Wire wound into a motor's slots must never touch the steel. This part lines one slot before winding starts.
- Slot, measured from the motor's axis: mouth 3.5 wide; backs of the steel lips at 53.5
- Side walls: flanks of two teeth, each 14 wide, 30° apart; bottom at 76 along each tooth, corners rounded 1
- Iron 161.5 long, open at both ends
- Plastic insulators, fitted after the liner, cover the teeth's ends; the wire crosses each tooth on a saddle 4 high
- 1.25 mm wire, laid by a 2.4 mm needle through the mouth
- A flat wedge, 12.4 × 1, slides in afterwards behind the mouth
- 200 V supply; at least 2.5 mm over the surface from copper to iron at the slot's ends
- About 100 °C, soaked in varnish
- 144,000 a year

The liner must cover all the steel that the wire can reach, yet leave the mouth open for the needle. It is one PET profile, extruded to the slot's shape and cut to length, so it has no seam and slides in from the end.

It follows the flanks and the bottom, then turns in behind both steel lips and stops level with the mouth's edges. The wedge later laps each of those turned-in edges by about 4.4 mm, so no bare steel faces the coil there.

The wall is 0.5 thick. Over a path of about 80 mm that costs 40 mm² of a slot of about 480, under a tenth. The length is 167.5, so 3 mm stands out at each end and gives the creepage distance. Outer corners are rounded 1 to sit in the slot's own.

The model, in build123d:

```python
"""Slot liner. It covers all the slot's steel before winding. Copper is 3 mm from iron at its ends, and over 4 mm round the wedge."""

import math
from build123d import *

FRONT_L = 44
STACK_L = 156
STACK_END = FRONT_L + STACK_L
SHEET = 0.5
SPIGOT_SHEETS, FACE_CUT = 5, SHEET / 2
REGISTER_H = SPIGOT_SHEETS * SHEET + FACE_CUT
IRON_Z, IRON_END = FRONT_L - REGISTER_H, STACK_END + REGISTER_H
IRON_L = IRON_END - IRON_Z
SLOTS = 12
HALF_PITCH = 180 / SLOTS
TOOTH_W, TOOTH_ROOT = 14, 76
SHOE_BACK, SLOT_MOUTH, SLOT_R = 53.5, 3.5, 1
LINER_T, LINER_PROUD = 0.5, 3


def sin(angle):
    return math.sin(math.radians(angle))


def cos(angle):
    return math.cos(math.radians(angle))


def tan(angle):
    return math.tan(math.radians(angle))


def slot_corners(inset=0):
    """Half a slot that lies on +x: where the tooth's flank meets the shoe and the yoke, and the slot's deepest point."""
    side, shoe, root = TOOTH_W / 2 + inset, SHOE_BACK + inset, TOOTH_ROOT - inset
    return [(shoe, shoe * tan(HALF_PITCH) - side / cos(HALF_PITCH)),
            (root * cos(HALF_PITCH) + side * sin(HALF_PITCH), root * sin(HALF_PITCH) - side * cos(HALF_PITCH)),
            (root / cos(HALF_PITCH), 0)]


def liner_path(inset):
    """A face of the liner in section: from one side of the mouth along the shoe's back, round the slot's bottom, and back to the other."""
    shoe, root, deepest = slot_corners(inset)
    half = [(shoe[0], SLOT_MOUTH / 2), shoe, root]
    return [(x, -y) for x, y in half] + [deepest] + half[::-1]


with BuildPart() as liner:
    with BuildSketch(Plane.XY.offset(-LINER_PROUD)):
        with BuildLine():
            FilletPolyline(liner_path(0), radius=SLOT_R)
            FilletPolyline(liner_path(LINER_T), radius=SLOT_R - LINER_T)
            Line(liner_path(0)[0], liner_path(LINER_T)[0])
            Line(liner_path(0)[-1], liner_path(LINER_T)[-1])
        make_face()
    extrude(amount=IRON_L + 2 * LINER_PROUD)

result = liner.part
```
